Splash water must not get between a plastic terminal box and the motor it sits on, because the motor's leads come up through that joint. Please design the seal for 1,500 motors a year, used at 5 to 40 °C.

The motor has a flat pad, 96 × 74 mm. Feet under the box stop its floor 1.3 mm above the pad, whatever the screws do. From the pad's centre, u along the long side and v across:
- four feet, 9 across, at u ±30, v ±14, with the screws inside them;
- the leads, through a 10 mm hole in the box at u −40, v 22;
- an earth post, 8 across, at u −6, v 29, which passes through a hole of 8.5 in the box.

The box's floor is moulded and not perfectly flat.

The gap is fixed at 1.3 mm by the feet, so the seal has to be soft enough to fill it without bowing the plastic floor. Closed-cell EPDM foam does that and doesn't soak up water. At 2 mm thick it is squeezed by 0.7 mm, or 35%, which also takes up an uneven floor.

It covers the whole 96 × 74 mm pad, with 2 mm corner radii, instead of being a narrow frame. Each opening is then sealed all round, the screws' included. The holes match what passes through: 9 mm for the feet, 10 for the leads and 8.5 for the earth post. The narrowest land is 3 mm, between the leads' hole and the edge.

The part is flat with one thickness, so a steel-rule die cuts outline and holes in one stroke.

CAD program (FreeCAD, mm):

```python
"""Terminal box gasket."""

import FreeCAD as App
import Part
from FreeCAD import Vector

SIDES = (-1, 1)
GASKET_T = 2
BOX_FOOT_D = 9
BOX_SCREWS = [(s * 30, t * 14) for s in SIDES for t in SIDES]
TERMINAL_PAD = (96, 74)
MOTOR_LEADS = (-40, 22)
EARTH_POST = (-6, 29)
FLOOR_HOLES = [(MOTOR_LEADS, 10), (EARTH_POST, 8.5)]


def pad_outline(size, floor_holes=()):
    """The gasket between a box and its pad on the motor."""
    r = 2
    x, y = size[0] / 2 - r, size[1] / 2 - r
    core = Part.makePolygon(
        [Vector(-x, -y), Vector(x, -y), Vector(x, y), Vector(-x, y), Vector(-x, -y)]
    )
    # Offsetting the inner rectangle outwards rounds the corners
    outline = Part.Face(Part.Wire(core.makeOffset2D(r).Edges))
    for at, d in [(at, BOX_FOOT_D) for at in BOX_SCREWS] + list(floor_holes):
        circle = Part.makeCircle(d / 2, Vector(*at, 0))
        outline = outline.cut(Part.Face(Part.Wire(circle)))
    return outline


gasket = pad_outline(TERMINAL_PAD, FLOOR_HOLES).extrude(Vector(0, 0, GASKET_T))

result = gasket
Part.show(result)
```
